A gripper needs a depth stop that slides by hand in a square guide tube, 21 mm inside and 360 mm long. A stop plate sits on its rear end and must be set anywhere from the guide's rear end to at least 120 mm behind it, in steps fine enough for cores of different depth. A plunger with a 6 mm pin enters through the top of the guide, 180 mm from its front end. When the core is turned upright, up to 125 N presses along the bar, 40 mm below its axis. The bar must not fall out when unlocked. 24 a year.

A 20 mm square tube leaves 0.5 mm on each side in the guide, enough to slide without binding and too little to turn. It is S235 with a 1.5 mm wall, sawn to 523 mm and blackened, since paint would rub off.

Eight 6.2 mm holes at 20 mm pitch in the top wall set the plate from 0.5 to 140.5 mm behind the guide. The length follows: 360 mm of guide, 140.5 mm to the plate at the last step and 15 mm in front, so the bar fills the whole guide in every position, then 6 mm of plate and 1.5 mm for the seam.

The bar passes through the plate and is welded behind it, for the sake of the first step. With the plate on the bar's end and the seam in front, a 1.5 mm seam in a 0.5 mm gap stops it about 1 mm short of the guide, while the pin has only 0.1 mm of play to each side; the nearest step that works is then 20 mm. The plate's front face is set 515.5 mm from the bar's front end, which leaves 0.5 mm to the guide at the first step, so that the pin can drop in. The plate's designer is asked for a 20.5 mm square opening in the 6 mm plate, centred on the bar. A plastic plug closes the bar's open rear end.

A 4 mm cross hole, 10 mm from the front end, takes a pin that meets the guide 3 mm past the last step.

The off-centre load makes 125 N × 40 mm = 5 N m, about 12 MPa at a hole with the direct push included. The plunger's pin bears on the wall with 125 / (6 × 1.5) = 14 MPa.

CAD program (CadQuery, mm):

```python
"""Stop bar: x runs from its front end to its rear, and z is up.

STOP_FRONT, STOP_BACK, STOP_PIN_Y and DEPTH_PIN_Y count along the bar from the gripper's middle.
"""

import cadquery as cq

STOP_BAR, STOP_WALL, STOP_FRONT, STOP_BACK, STOP_PIN_Y, STOP_PIN = 20, 1.5, -170, 345.5, -160, (4, 24)
STOP_PLATE_T, STOP_SEAM = 6, 1.5  # the bar passes through the plate, whose front face lies at STOP_BACK, and is welded behind it
DEPTH_PIN_Y, DEPTH_PIN, DEPTH_STEP = 85, 6, 20
STOP_HOLES = [DEPTH_PIN_Y + k * DEPTH_STEP for k in range(-3, 5)]


def square_tube(size, wall, length):
    """Along x from 0 to length."""
    inner = size - 2 * wall
    bore = cq.Workplane("YZ").rect(inner, inner).extrude(length).edges("|X").fillet(1)
    return cq.Workplane("YZ").rect(size, size).extrude(length).edges("|X").fillet(wall + 1).cut(bore)


bar = square_tube(STOP_BAR, STOP_WALL, STOP_BACK + STOP_PLATE_T + STOP_SEAM - STOP_FRONT)
bar = (
    bar.copyWorkplane(cq.Workplane("XY", origin=(0, 0, STOP_BAR / 2)))
    .pushPoints([(y - STOP_FRONT, 0) for y in STOP_HOLES])
    .hole(DEPTH_PIN + 0.2, STOP_WALL)
)
bar = (
    bar.copyWorkplane(cq.Workplane("XZ", origin=(0, -STOP_BAR / 2, 0)))
    .pushPoints([(STOP_PIN_Y - STOP_FRONT, 0)])
    .hole(STOP_PIN[0], STOP_BAR)
)

result = bar
```
